The forearm of a lathe-loading robot turns about its own length and carries the wrist. Datum: wrist centre, z toward the elbow, mm.

Elbow end: two taper roller bearings, 80 x 125 x 29, sit between z = 518 and 616, then a 1 mm shim. A seal track of 90 bore starts at 503. A gear closes the end at 617: 47 spigot, eight M6 on 64, the first at 0 degrees, one 6 mm dowel on that circle at 22.5 degrees. The bearings' housing ends at 504, 152 across.

Wrist end, z = 154: a face 152 round and 126 over flats in x, four M8 at (±45, ±45) screwed in from your side, 6 mm dowels at (±48, 0).

A 28 mm drive tube runs through on 47 x 12 bearings, one in each end. A 3 mm gauge hole faces −x at z = 498.5. Loads: 1,000 N m bending at the first bearing, 200 N m twist. Every kilogram burdens the elbow. Coolant outside; 400 a year.

Weight far out on the arm counts, so this is a hollow aluminium casting. At 400 a year a sand mould with one long core suits it. The core leaves through a 40 mm opening at each end, which holds it and lets the sand out.

Bending is worst at the bearing shoulder. There the tail is 80 mm outside and 40 inside, and 1,000 N m gives 1,000,000 / 47,100 = 21 MPa, which A356 in T6 carries. Between the ends the core widens to 60 mm; the body is about 100 mm across and 80 over its flats, with 8 mm of wall at the thinnest.

At the wrist a 24 mm flange takes the screws, and milled notches make room for their heads. A collar 154 mm across ends 2 mm short of the bearing housing and shields the seal. Tail, faces and bearing seats are turned; both tube bearings sit in bored ends.

The model, in CadQuery:

```python
"""Forearm."""

import math
import cadquery as cq


def polar(radius, angle):
    return radius * math.cos(math.radians(angle)), radius * math.sin(math.radians(angle))


def circle_of(count, diameter, first=0):
    return [polar(diameter / 2, first + 360 * k / count) for k in range(count)]


def four(x, y):
    return [(x, y), (-x, y), (-x, -y), (x, -y)]


PRESS = 0.04
LEAD_IN = 0.5
DRAFT = 2
PITCH = {3: 0.5, 4: 0.7, 5: 0.8, 6: 1, 8: 1.25, 10: 1.5, 12: 1.75, 16: 2}
MARK = 3  # a gauge with two pins of this size bridges each joint at its zero
CLEAR = {3: 3.4, 4: 4.5, 5: 5.5, 6: 6.6, 8: 9, 10: 11, 12: 13.5, 16: 18}
NOSE_END = 504
TAIL = 80
TAIL_SHOULDER = 518
TAIL_END = 617
TAIL_SCREWS = circle_of(8, 64)
TAIL_DOWEL = polar(32, 22.5)
SEAL_SLEEVE = (90, 100, 14.5)
WRIST_TOP, WRIST_ROUND, WRIST_FLATS, WRIST_BOLTS = 154, 152, 126, four(45, 45)
WRIST_BOLT_SEAT, BOLT_NOTCH, WRIST_DOWELS = 178, 38, [(-48, 0), (48, 0)]
FOREARM_SKIN = [(0, WRIST_TOP), (76, WRIST_TOP), (76, 176), (73, 182), (48, 207), (41, 222), (42, 232), (47, 240), (50, 456), (52, 467), (58, 477),
                (73, 489), (77, 495), (77, 502), (53, 503)]
FOREARM_CORE = [(0, 140), (20, 140), (20, 174), (30, 184), (30, 488), (20, 512), (20, 630), (0, 630)]
FOREARM_FLAT = 40


def level(z):
    return cq.Workplane("XY", origin=(0, 0, z))


def turned(points):
    """Revolves (radius, height) points about the Z axis."""
    return cq.Workplane("XZ").polyline(points).close().revolve(360, (0, 0, 0), (0, 1, 0))


def half_turn(tool, turn):
    return tool.rotate((0, 0, 0), (0, 0, 1), turn)


def recess():
    """Two drafted pockets with a thin rib between them."""
    radius, reach, rib = 23, 85, 1
    end = reach + math.sqrt(radius**2 - rib**2)
    x, y = polar(radius, 45)
    pocket = (
        cq.Workplane("ZX", origin=(0, -FOREARM_FLAT - 1, 338))
        .moveTo(-end, rib)
        .lineTo(end, rib)
        .threePointArc((reach + x, y), (reach, radius))
        .lineTo(-reach, radius)
        .threePointArc((-reach - x, y), (-end, rib))
        .close()
        .extrude(3, taper=15)
    )
    return pocket, pocket.mirror("YZ")


def gusset():
    """A convex web between the wrist flange and the arm."""
    a, b, c, d, e = (62, 25, 180), (30, 33, 180), (45, 14, 238), (30, 22, 238), (50, 24, 205)

    def across(p):
        return p[0], -p[1], p[2]

    sides = [(a, b, e), (b, d, e), (d, c, e), (c, a, e)]
    polygons = [*sides, *([across(p) for p in side] for side in sides)]
    polygons += [(p, q, across(q), across(p)) for p, q in ((a, b), (b, d), (d, c), (c, a))]
    faces = [cq.Face.makeFromWires(cq.Wire.makePolygon([cq.Vector(*p) for p in points], close=True)) for points in polygons]
    return cq.Workplane(obj=cq.Solid.makeSolid(cq.Shell.makeShell(faces)))


# casting
forearm = turned([*FOREARM_SKIN, (0, FOREARM_SKIN[-1][1])])

flat = cq.Workplane("XZ", origin=(0, -FOREARM_FLAT, 322)).rect(80, 200).extrude(30)
flat_end = cq.Workplane(
    obj=cq.Solid.makeCone(30, 30 + 12 * math.tan(math.radians(10)), 12, cq.Vector(0, -FOREARM_FLAT, 422), cq.Vector(0, -1, 0))
)
wrist_flat = cq.Workplane("YZ", origin=(WRIST_FLATS / 2, 0, WRIST_TOP + 25)).rect(200, 60).extrude(90 - WRIST_FLATS / 2)
for turn in (0, 180):
    for tool in (flat, flat_end, *recess(), wrist_flat):
        forearm = forearm.cut(half_turn(tool, turn))
    forearm = forearm.union(half_turn(gusset(), turn))

boss = cq.Solid.makeCone(8.5, 8.5 + 28 * math.tan(math.radians(DRAFT)), 28, cq.Vector(27, 64, 190), cq.Vector(0, -1, 0))
forearm = forearm.union(cq.Workplane(obj=boss))

sleeve_radius, tail_radius = SEAL_SLEEVE[0] / 2 + PRESS, (TAIL + PRESS) / 2
tail_start = FOREARM_SKIN[-1][1] - 2
forearm = forearm.union(turned([
    (0, tail_start),
    (sleeve_radius - LEAD_IN, tail_start),
    (sleeve_radius, tail_start + LEAD_IN),
    (sleeve_radius, TAIL_SHOULDER - LEAD_IN),
    (sleeve_radius - LEAD_IN, TAIL_SHOULDER),
    (tail_radius, TAIL_SHOULDER),
    (tail_radius, TAIL_END - LEAD_IN),
    (tail_radius - LEAD_IN, TAIL_END),
    (0, TAIL_END),
]))
forearm = forearm.cut(turned(FOREARM_CORE))

# machining
for start, depth in ((TAIL_END, -15), (WRIST_TOP, 12)):
    run = math.copysign(LEAD_IN, depth)
    forearm = forearm.cut(turned([
        (0, start), (23.5 + LEAD_IN, start), (23.5, start + run), (23.5, start + depth), (0, start + depth),
    ]))

# blind threads; the tap drill goes three pitches deeper
forearm = forearm.copyWorkplane(level(TAIL_END)).pushPoints(TAIL_SCREWS).hole(6, 15)
forearm = forearm.copyWorkplane(level(TAIL_END)).pushPoints(TAIL_SCREWS).hole(6 - PITCH[6], 15 + 3 * PITCH[6])
forearm = forearm.copyWorkplane(level(TAIL_END)).pushPoints([TAIL_DOWEL]).hole(6, 10)

bolt_notches = (
    cq.Workplane("YZ", origin=(BOLT_NOTCH, 0, WRIST_BOLT_SEAT + 20))
    .pushPoints([(BOLT_NOTCH + 18, 0), (-BOLT_NOTCH - 18, 0)])
    .rect(44, 40)
    .extrude(WRIST_ROUND - BOLT_NOTCH)
    .edges("|X")
    .fillet(4.5)
)
for turn in (0, 180):
    forearm = forearm.cut(half_turn(bolt_notches, turn))
forearm = forearm.copyWorkplane(level(WRIST_BOLT_SEAT)).pushPoints(WRIST_BOLTS).hole(CLEAR[8], WRIST_BOLT_SEAT - WRIST_TOP)

wrist_face = cq.Workplane(cq.Plane((0, 0, WRIST_TOP), (1, 0, 0), (0, 0, -1)))
forearm = forearm.copyWorkplane(wrist_face).pushPoints(WRIST_DOWELS).hole(6, 10)

mark_face = cq.Workplane(cq.Plane((-77, 0, NOSE_END - 5.5), (0, 1, 0), (-1, 0, 0)))
forearm = forearm.copyWorkplane(mark_face).pushPoints([(0, 0)]).hole(MARK, MARK + 1)

result = forearm
```
